Air enters the cornet's valves through the side of a 20 mm casing, and there is very little room to turn it. Design the piece that makes the turn, 600 a year.

Datum is the casing's axis at the height of its 11 mm side port. The incoming tube's centre line crosses the port's centre line 17.2 mm from that axis. It leaves square to the port's line, tilted 6° from square to the casing's axis, toward the casing's foot. The next piece butts on at 12.5 mm from the crossing, over a hidden sleeve of 12.5 mm outside diameter and 11.5 mm bore that reaches 4 mm into yours.

The casing end is joined by torch, the other later with soft solder. It must stay tight at 0.1 bar, always wet. Our tube bender needs a radius of 1.4 tube diameters.

From the crossing to the casing's surface is 17.2 - 10 = 7.2 mm. Bent 12.5 mm tube would need a radius of 17.5 mm, so this elbow is lost-wax cast in CC754S brass.

The bend is 7.25 mm in radius and uses all of that room. On the casing side a short straight runs on and is coped to 20 mm, so it wraps the casing as a saddle round the port and gives the braze a long seam.

On the other side 5.25 mm stays straight, enough for a collar 5 mm long. Its socket is drilled to 12.55 mm and 4 mm deep for the sleeve, with 0.05 mm for solder. The collar is 13.9 mm outside and keeps a wall of nearly 0.7 mm there.

Elsewhere the outside is 13.5 mm and the wall 1.05 mm, which leaves an 11.4 mm bore between the sleeve's 11.5 and the port's 11 mm.

The part in CadQuery (millimetres):

```python
"""Inlet elbow. The origin is where the two centre lines cross: y runs to the casing's axis, x out through the socket, z toward the casing's foot."""

from math import radians, tan
import cadquery as cq

TUBE, WALL, GAP = 12.5, 0.5, 0.05  # drawn tube; GAP is the play for solder
SLEEVE = TUBE + 2 * WALL
LAP = 4  # depth of a soldered socket
CAST_WALL, SOCKET_WALL, ELBOW_BEND = 1.05, 0.7, 7.25  # bends too tight for the bender are cast, with a collar at each socket
CASING_D = 20
LEAD_SLANT = 6
FOLD_DROP, FOLD_RUN = 17.2, 12.5  # from the crossing of the centre lines to the casing's axis, and to the socket's mouth
COPE_FROM = 7.3  # a coped tube is cut off this far from the casing's axis

centre_line = (
    cq.Workplane("XY")
    .moveTo(FOLD_RUN, 0)
    .lineTo(ELBOW_BEND, 0)
    .tangentArcPoint((0, ELBOW_BEND), relative=False)
    .lineTo(0, FOLD_DROP - COPE_FROM)
)
socket_end = cq.Workplane("YZ", origin=(FOLD_RUN, 0, 0))

tube = socket_end.circle(SLEEVE / 2).circle(SLEEVE / 2 - CAST_WALL).sweep(centre_line)
collar = socket_end.circle(TUBE / 2 + SOCKET_WALL).circle(TUBE / 2).extrude(-(LAP + 1))

# Drills along the socket, to a point of 118 degrees.
drill_r = (TUBE + GAP) / 2
drill = (
    cq.Workplane("XY")
    .polyline([
        (FOLD_RUN, 0),
        (FOLD_RUN, drill_r),
        (FOLD_RUN - LAP, drill_r),
        (FOLD_RUN - LAP - drill_r / tan(radians(59)), 0),
    ])
    .close()
    .revolve(360, (0, 0, 0), (1, 0, 0))
)

# Cuts the saddle for the casing.
cope = (
    cq.Workplane("XY")
    .circle(CASING_D / 2)
    .extrude(CASING_D, both=True)
    .rotate((0, 0, 0), (0, 1, 0), LEAD_SLANT)
    .translate((0, FOLD_DROP, 0))
)

result = tube.union(collar).cut(drill).cut(cope)
```
